When a shield is pulled off a syringe that stands needle up, something must keep the syringe down. This piece lies over its glass flange and takes that pull, up to 100 N. Twelve a year.

It is fixed to a pedestal 30 mm wide and 24 mm deep, centred on the syringe's axis, and should not overhang it. Two M3 screws at x = ±11 hold it on spacers, 6 mm across and 2.5 mm high. The flange, 1.9 mm thick, slides in below.

A robot brings the syringe horizontally from the front, with the 8.15 mm barrel standing up through this piece. Its position may be up to 2 mm off to either side at the start. The piece is touched by glass, gets wet and is cleaned often.

The job is a flat fork, so it is laser-cut from stainless sheet, tumbled to take the edges off for the glass, and passivated.

The outline matches the pedestal, 30 × 24 mm. The slot is 8.6 mm wide and ends in a round 4.3 mm behind the axis, so the barrel stops in the right place. At the front it opens to 12.6 mm over 4 mm of depth and guides a syringe that arrives off centre.

The sheet is 1.5 mm thick. The pull lifts the fork against its screw heads, which are 5.5 mm across. Each arm takes 50 N at the slot's edge, 3.95 mm from the head: 198 N mm. Counting only the head's 5.5 mm as working width, 5.5 × 1.5² / 6 = 2.06 mm³ gives 96 MPa. At 1 mm it would be 215 MPa, past the roughly 205 MPa at which 304 yields.

Two 3.4 mm holes take the screws.

The model, in build123d:

```python
"""Flange fork. On two spacers, over the flange: it takes the pull on the shield."""

import math
from build123d import *

FORK_T = 1.5
BARREL_SLOT, SLOT_MOUTH = 8.6, 12.6  # for 1 ml long syringes, ISO 11040-4
HOLDER = (30, 24, 58)
HOLDER_SCREW = 11
CLEAR = {3: 3.4, 4: 4.5, 5: 5.5, 6: 6.6, 8: 9, 12: 13.5}
CUT = Mode.SUBTRACT
MIDDLE = ((0, 0),)
sin = lambda a: math.sin(math.radians(a))
tan = lambda a: math.tan(math.radians(a))


def grid(dx, dy, x=0, y=0):
    return [(x + i * dx / 2, y + j * dy / 2) for i in ((-1, 1) if dx else (0,)) for j in ((-1, 1) if dy else (0,))]


def outline(corners):
    """A flat face through corners (x, y) or (x, y, radius)."""
    points, runs = [Vector(*c[:2]) for c in corners], []
    for k, (corner, p) in enumerate(zip(corners, points)):
        r = corner[2] if len(corner) > 2 else 0
        a, b = (points[k - 1] - p).normalized(), (points[(k + 1) % len(points)] - p).normalized()
        half = a.get_angle(b) / 2
        runs.append([p + a * (r / tan(half)), p + (a + b).normalized() * (r / sin(half) - r), p + b * (r / tan(half))] if r else [p])
    edges = [Edge.make_three_point_arc(*run) for run in runs if len(run) > 1]
    edges += [Edge.make_line(a[-1], b[0]) for a, b in zip(runs, runs[1:] + runs[:1]) if (a[-1] - b[0]).length > 1e-6]
    return Face(Wire.combine(edges)[0])


def prism(corners, z0, z1, on=Plane.XY, mode=Mode.ADD):
    extrude(on.offset(z0) * outline(corners), z1 - z0, dir=on.z_dir, mode=mode)


def rod(d, z0, z1, spots=MIDDLE, on=Plane.XY, mode=Mode.ADD):
    with Locations(*[on.location * Pos(x, y, (z0 + z1) / 2) for x, y in spots]):
        Cylinder(d / 2, abs(z1 - z0), mode=mode)


def bore(d, z0, z1, spots=MIDDLE, on=Plane.XY):
    rod(d, z0, z1, spots, on, CUT)


x, y, half, mouth = HOLDER[0] / 2, HOLDER[1] / 2, BARREL_SLOT / 2, SLOT_MOUTH / 2
with BuildPart() as part:
    prism([(-x, y, 2), (-x, -y, 2), (-mouth, -y), (-half, 4 - y), (-half, half, half - 0.1), (half, half, half - 0.1), (half, 4 - y), (mouth, -y), (x, -y, 2), (x, y, 2)], 0, FORK_T)
    bore(CLEAR[3], 0, FORK_T, grid(2 * HOLDER_SCREW, 0))

result = part.part
```
